A spray drone's rotor bell carries both magnets and propeller, and needs an axle that centres it in two 12 x 24 x 6 mm bearings and passes up to 120 N of lift down to them at up to 3,900 rpm. Measured down from the bell's top face, its 11.97 mm bore is 10 mm long with a 0.5 mm chamfer at the top, the bearings lie at 11 to 17 mm and 34.5 to 40.5 mm, a 0.5 mm shim and a 1 mm circlip for a 12 mm shaft follow, and the pod's closed floor is at 45 mm. The propeller's hub stands on the same top face and has a 15.05 mm bore to be centred by; rain reaches the top, every gram is lifted, and 1,800 axles are needed a year.

The torque goes from the magnets through the bell to the propeller, so this shaft only locates the rotor and carries its lift. I turn it from 303 stainless, which machines well and stands the wet, and grind the 12 mm diameter for the bearings and for a 0.03 mm press in the bell.

A head 15 mm across and 2 mm high lies on the bell's top. The bell lifts against it, at 120 N / 45 mm² = 2.7 MPa, so the press fit need not hold the thrust. The head also centres the propeller's hub. At the other end a groove of 11.5 mm diameter takes the circlip, and the shaft ends 2 mm below it, 1 mm clear of the floor.

A 6 mm bore from below, 38 mm deep, saves 8.5 g and costs only 6% of the bending stiffness, since (6/12)⁴ = 0.06. It stops short of the head, so no rain runs through to the bearings' underside.

The part in CadQuery (millimetres):

```python
"""Rotor shaft. z points up, and z = 0 lies 54 below the bell's top face."""

import math
import cadquery as cq

LEAD_IN = 0.5
LOWER_BEARING_Z = 13.5
BEARING_BORE = 12
SHIM_T = 0.5
CLIP_D = 11.5
CLIP_T = 1
CLIP_GROOVE = 1.1
SHAFT_TAIL = 2
BELL_TOP = 54
SHAFT_HEAD = 15
SHAFT_HEAD_T = 2
SHAFT_BORE, SHAFT_BORE_TOP = 6, 48


def tan(angle):
    return math.tan(math.radians(angle))


def turned(profile):
    """A solid about z from its corners (radius, z)."""
    return cq.Workplane("XZ").polyline(profile).close().revolve(360, (0, 0), (0, 1))


def shaft_profile():
    """From the tail. The head takes the thrust and centres the propeller."""
    r, head, top = BEARING_BORE / 2, SHAFT_HEAD / 2, BELL_TOP + SHAFT_HEAD_T
    groove = LOWER_BEARING_Z - SHIM_T - CLIP_T
    tail = groove - SHAFT_TAIL
    return [(r - LEAD_IN, tail), (r, tail + LEAD_IN), (r, groove), (CLIP_D / 2, groove), (CLIP_D / 2, groove + CLIP_GROOVE), (r, groove + CLIP_GROOVE),
            (r, BELL_TOP), (head, BELL_TOP), (head, top - LEAD_IN), (head - LEAD_IN, top)]


profile, bore = shaft_profile(), SHAFT_BORE / 2

result = turned([(0, SHAFT_BORE_TOP + bore / tan(59)), (bore, SHAFT_BORE_TOP), (bore, profile[0][1]), *profile, (0, profile[-1][1])])
```
